Inside the moving contact of an SF6 circuit breaker, a wall is needed between the compression space below and the chamber above, in which the arc heats gas. It sits in a cylinder of 110 mm bore, on the shoulder of a drive tube that steps from 36 to 30 mm, and the chamber's rim, 96 mm inside, is clamped down on it; a valve plate of 45/68 mm lies on top, lifts 3.5 mm on three shoulder screws with 7 mm long M4 threads, evenly spaced on a 57 mm circle, and lets gas pass upward only, towards outlets of 19 and 18 mm diameter. At the end of the stroke a fixed piston stands 12 mm below, with valve parts 9 mm high on it; up to 2 kN of closing push pass from the shoulder to the rim, the arc's own pressure is still to be measured, and 1200 are needed a year.

The wall is a plain disc, turned from 6061-T6 bar. It carries force but no current, so strength counts for more than conductivity.

At 109.9 mm outside and 30.1 mm inside it has 0.05 mm of play a side, which centres the cylinder on the tube and leaves little leakage. Seat, rim and bore are turned in one chucking.

Twelve 8.5 mm ports on a 57 mm circle give 681 mm², more than the 538 mm² of the two outlets, so the outlets stay the narrowest place. The ports still throttle the blast: with cold gas and like flow coefficients they take 538² / (538² + 681²), or 38%, of the pressure difference. A power test must show that the rest is enough. The valve plate overlaps them by at least 1.1 mm. Three M4 threads take the gaps in the same circle.

The thickness is 12 mm. The closing push bends it with 2000 N × (51 − 17) mm / π, which over a section of 68 × 12 mm gives about 13 MPa on average, and about twice that at the bore, where a ring plate loaded at its inner edge is stressed most. Against a yield strength of some 240 MPa that leaves a reserve for clamping and for the arc's pressure, which a power test must confirm. The 7 mm screws also end inside it, so nothing stands out towards the piston.

CAD program (FreeCAD, mm):

```python
"""Partition."""

import FreeCAD as App
import Part
from FreeCAD import Vector
from math import cos, radians, sin


def polar(radius, angle):
    return Vector(radius * cos(radians(angle)), radius * sin(radians(angle)), 0)


def circle_of(count, diameter):
    return [polar(diameter / 2, 360 * k / count) for k in range(count)]


CYLINDER_BORE = 110
PARTITION_T = 12
TUBE_NECK = 30
VALVE_SCREWS = circle_of(3, 57)
VALVE_PORT_D, VALVE_PORTS = 8.5, [at for k, at in enumerate(circle_of(15, 57)) if k % 5]  # between the screws


def drills(diameter, depth, places):
    return [Part.makeCylinder(diameter / 2, depth, at) for at in places]


part = Part.makeCylinder((CYLINDER_BORE - 0.1) / 2, PARTITION_T)
part = part.cut(Part.makeCylinder(TUBE_NECK / 2 + 0.05, PARTITION_T))
part = part.makeChamfer(0.5, [e for e in part.Edges if isinstance(e.Curve, Part.Circle)])
part = part.cut(drills(VALVE_PORT_D, PARTITION_T, VALVE_PORTS) + drills(4, PARTITION_T, VALVE_SCREWS))

result = part
Part.show(result)
```
